A camera head tilts on a shaft through a cast housing. One of these parts at each side carries the shaft's bearing and seal; 300 a year, all identical.

Datum: tilt axis and the housing's outer seat, outward positive.

- Housing bore 56 mm, seat recess 74.5 mm across, four M3 threads on a 65 mm circle, at 45° to the vertical and right through the wall.
- Bearing 25 × 47 × 12, from −10 to +2, pressed in from inside.
- Lip seal 25 × 40 × 7, outside the bearing.
- An arm turns with the shaft, its face at +10.
- On one side a 6 mm pin stands 5 mm out of that face, 25 mm from the axis. It must be stopped 1.5° past a range of 120°, which runs from 30° behind straight down to 90° ahead of it.
- The drive can push against the stop with 24 N m.
- Rain outside; the joint with the housing must seal.

Bearing and seal must share one axis, so I turn both seats in a single chucking from 6061 bar. The flange is 74 mm across and 9 mm thick, which leaves 1 mm to the arm.

The end stop goes into the same flange, as a curved groove 6.5 mm wide and 4.5 deep. The pin reaches 4 mm into it and clears the floor by 0.5. Its length lets the pin pass each end of the range by 1.5°. At 24 N m the pin pushes with 24 / 0.025 = 960 N, along the groove into solid metal. Room is tight: 1.75 mm of wall remains to the seal, and little more than 1 to the sunk screw heads.

The spigot carries an O-ring in a groove of 53.7 mm, which squeezes a 1.5 mm ring by about a quarter. The screws lie outside the ring and their threads pass the wall, so they go in with thread adhesive, which seals them. Every piece has the stop groove, so there is one part to stock; where there is no pin, it does nothing.

The model, in OpenSCAD:

```openscad
// Cartridge, with z outward along the tilt axis and y up. The housing's outer seat lies at z = 83. On the side with the pin, x points ahead.

$fn = 192;

eps = 0.01;
CLEAR = 3.4;  // M3
HEAD_ROOM = 6.2;
LEAD = 0.5;  // lead-in chamfer of seats and spigots
SLIP = 0.04;  // taken off a spigot that slides in
PRESS = 0.006;  // grip of a bearing's tight ring, k5 on a shaft and K7 in a housing
TILT_BEARING = [25, 47, 12];  // 6005
TILT_BEARING_X = 73;
TILT_SEAL = [25, 40, 7];
CARTRIDGE_D = 74;
CARTRIDGE_SPIGOT = 56;
CARTRIDGE_PCD = 65;
CARTRIDGE_X = 83;
CARTRIDGE_GROOVE = [53.7, [80, 82]];  // for an O-ring 53 x 1.5
CHEEK_X = 93;
TILT_RANGE = [-30, 90];
TILT_STOP_R = 25;
TILT_STOP_PIN = [6, 14];
TILT_STOP_GROOVE = [6.5, 4.5];
TILT_OVERRUN = 1.5;

r = CARTRIDGE_SPIGOT / 2 - SLIP / 2;
tight = (TILT_BEARING[1] - PRESS) / 2;
shoulder = TILT_BEARING_X + TILT_BEARING[2];
end = CHEEK_X - 1;
floor_r = CARTRIDGE_GROOVE[0] / 2;
near = CARTRIDGE_GROOVE[1][0];
far = CARTRIDGE_GROOVE[1][1];

function span(pair) = pair[1] - pair[0];

function polar(radius, angle) = radius * [cos(angle), sin(angle)];

module ring(pcd, count = 4, start = 45) {
    for (k = [0 : count - 1])
        translate(polar(pcd / 2, start + k * 360 / count)) children();
}

// Goes down from z = 0, and out through the far face.
module counterbore(depth, sunk) {
    translate([0, 0, -depth - eps]) cylinder(d = CLEAR, h = depth + 2 * eps);
    translate([0, 0, -sunk]) cylinder(d = HEAD_ROOM, h = sunk + eps);
}

// The arm's pin runs in it, and is stopped just beyond each end of its range.
module stop_groove() {
    past = TILT_OVERRUN - (TILT_STOP_GROOVE[0] - TILT_STOP_PIN[0]) / 2 / TILT_STOP_R * 180 / PI;
    from = 270 + TILT_RANGE[0] - past;
    sweep = span(TILT_RANGE) + 2 * past;
    to = from + sweep;
    half = TILT_STOP_GROOVE[0] / 2;
    n = 72;  // steps along the arc
    m = 48;  // steps round each end
    polygon(concat(
        [for (k = [0 : n]) polar(TILT_STOP_R + half, from + sweep * k / n)],
        [for (k = [1 : m - 1]) polar(TILT_STOP_R, to) + polar(half, to + 180 * k / m)],
        [for (k = [0 : n]) polar(TILT_STOP_R - half, to - sweep * k / n)],
        [for (k = [1 : m - 1]) polar(TILT_STOP_R, from) + polar(half, from + 180 + 180 * k / m)]
    ));
}

module body() {
    rotate_extrude()
        polygon([
            [tight, TILT_BEARING_X + LEAD],
            [tight + LEAD, TILT_BEARING_X],
            [r - LEAD, TILT_BEARING_X],
            [r, TILT_BEARING_X + LEAD],
            [r, near],
            [floor_r, near],
            [floor_r, far],
            [r, far],
            [r, CARTRIDGE_X],
            [CARTRIDGE_D / 2, CARTRIDGE_X],
            [CARTRIDGE_D / 2, end - LEAD],
            [CARTRIDGE_D / 2 - LEAD, end],
            [TILT_SEAL[1] / 2 + LEAD, end],
            [TILT_SEAL[1] / 2, end - LEAD],
            [TILT_SEAL[1] / 2, shoulder],
            [tight, shoulder]
        ]);
}

difference() {
    body();
    translate([0, 0, end])
        ring(CARTRIDGE_PCD) counterbore(end - CARTRIDGE_X, 3.5);
    translate([0, 0, end - TILT_STOP_GROOVE[1]])
        linear_extrude(height = TILT_STOP_GROOVE[1] + eps) stop_groove();
}
```
